- The outer boom of a hose arm: it joins the elbow to the wrist that carries a fume hood, and runs inside a 160 mm hose.
- Datum: elbow pivot at x = 0; wrist pivot at x = 1,338. Both pivots are M10 bolts.
- Elbow end: two steel cheeks lie against its sides, 20 mm apart, held by M6 bolts at x = 85 and 155. The cheeks' round heads have a radius of 40 mm.
- Wrist end: a fork with friction discs clamps the same 20 mm width. Beyond the pivot, starting 20 mm from it, stand two walls 34 mm apart in the clear and 3 mm thick. The link must swing 90° each way and stop flat on the ends of these walls.
- Worst load: 120 N across the wrist, with the elbow held fast.
- Low weight counts, as springs and friction must hold it up.
- 500 a year.

Weight at the end of an arm costs hand force, so I choose a stock aluminium tube, 6061-T6, 40 x 20 x 2 mm, set on edge. The load gives 120 x 1.338 = 161 Nm at the elbow. With a section modulus of 2,220 mm³ that is 72 MPa, well under the alloy's yield of about 240 MPa.

The 20 mm width fits the cheeks and the fork. The 40 mm height puts the link's edge 20 mm from the wrist pivot, so it lands flat on the fork's walls at 90°.

Past the wrist pivot the tube runs on only 16 mm. Its corners then swing past the walls with about 0.6 mm to spare; at 20 mm they would strike. At the elbow it runs on 35 mm, between the cheeks' heads.

The only work is sawing and drilling: 10.2 mm for the pivots and 6.2 mm for the cheek bolts. All holes lie on the middle line, where bending stress is least.

The part in CadQuery (millimetres):

```python
"""Upper link."""

import cadquery as cq

UPPER_L = 1338
LINK = 40
UPPER_W = 20
UPPER_WALL = 2
TAIL = 35
NOSE = 16
CHEEK_BOLTS = (85, 155)
PIVOT_HOLE = 10.2
BOLT_HOLE = 6.2
ROOT_HOLES = [(0, PIVOT_HOLE)] + [(x, BOLT_HOLE) for x in CHEEK_BOLTS]
UPPER_LINK = UPPER_W, UPPER_WALL, UPPER_L + NOSE, ROOT_HOLES + [(UPPER_L, PIVOT_HOLE)]


def link(width, wall, length, holes):
    part = (
        cq.Workplane("YZ", origin=(-TAIL, 0, 0))
        .rect(LINK, width)
        .rect(LINK - 2 * wall, width - 2 * wall)
        .extrude(TAIL + length)
    )
    for x, d in holes:
        part = part.cut(
            cq.Workplane("XY", origin=(x, 0, 0)).circle(d / 2).extrude(width, both=True)
        )
    return part


result = link(*UPPER_LINK)
```
